- Carries a ring magnet on the shaft of a small hand-turned stepper motor in a desk ornament.
- Datum: the sleeve's rear face, on the shaft axis.
- Shaft: ground stainless steel, 2.93 mm, running right through.
- Magnet: ferrite, bore 18 mm, outside 22 mm, 13 mm long, with 0.3 mm chamfers. Its rear face belongs 0.5 mm ahead of the datum. It is brittle and must not be pressed on.
- The magnet turns inside steel claws of 23.4 mm bore.
- Thrust washers, 7 mm outside, face both ends. They stand 13.2 mm apart, and 0.6 mm of total end play is wanted.
- Torque: about 5 mN m, by finger.
- Sleeve mass: below 7 g.
- Dry, indoors; 20 a year.

The sleeve has to join a brittle ring to a thin shaft, run true and stay light. I turn it from aluminium, with the magnet's seat and the bore cut in one chucking so that they are concentric.

The bore is 2.9 mm, 0.03 under the shaft, for a press fit. The torque asks only 5 / 1.46 = 3.4 N at the shaft's surface, so no key is needed. A 0.3 mm countersink at the front leads the shaft in.

The seat is 17.8 mm, which leaves 0.1 mm a side for glue. A collar of 19.5 x 0.5 mm at the rear stops the magnet at its place. Length is 13.2 - 0.6 = 12.6 mm, so the magnet stands 0.9 mm past the front end.

Solid, it would weigh 8.3 g. Six 4 mm holes on a 5.8 mm radius bring it to 5.7 g. They begin 3.8 mm from the axis, outside the washers' 3.5 mm, and leave 1.1 mm of wall under the magnet.

CAD program (OpenSCAD, mm):

```openscad
// Rotor sleeve.

$fn = 96;

SHEET = 0.8;  // the motor's yokes
PLAY = 0.1;  // a side, between machined pieces
LEAD_IN = 0.3;  // chamfer of shaft ends and bores
YOKE_GAP = 8;
PHASE_H = YOKE_GAP + 2 * SHEET;
STACK_H = 2 * PHASE_H;
BUSH_COLLAR_T = 1.5;
WASHER_T = 0.5;
HUB_BORE = 2.9;  // sleeve and pinion
MAGNET_BORE = 18;
SLEEVE_D = MAGNET_BORE - 2 * PLAY;
SLEEVE_COLLAR_D = 19.5;
SLEEVE_COLLAR_T = 0.5;
SLEEVE_HOLES = 6;  // lighten the rotor
SLEEVE_HOLE_D = 4;
SLEEVE_HOLE_R = 5.8;
SPIGOT_H = 2;
END_PLAY = 0.6;  // between the thrust washers, so that nothing needs setting
SLEEVE_Z = BUSH_COLLAR_T + WASHER_T + END_PLAY / 2;
SLEEVE_L = STACK_H - SPIGOT_H - 2 * SLEEVE_Z;
eps = 0.01;

module sleeve_body() {
    rotate_extrude()
        polygon([
            [HUB_BORE / 2, 0],
            [SLEEVE_COLLAR_D / 2, 0],
            [SLEEVE_COLLAR_D / 2, SLEEVE_COLLAR_T],
            [SLEEVE_D / 2, SLEEVE_COLLAR_T],
            [SLEEVE_D / 2, SLEEVE_L - LEAD_IN],
            [SLEEVE_D / 2 - LEAD_IN, SLEEVE_L],
            [HUB_BORE / 2 + LEAD_IN, SLEEVE_L],
            [HUB_BORE / 2, SLEEVE_L - LEAD_IN]
        ]);
}

module sleeve() {
    difference() {
        sleeve_body();
        for (i = [0 : SLEEVE_HOLES - 1])
            rotate([0, 0, i * 360 / SLEEVE_HOLES])
                translate([SLEEVE_HOLE_R, 0, -eps])
                    cylinder(d = SLEEVE_HOLE_D, h = SLEEVE_L + 2 * eps);
    }
}

sleeve();
```
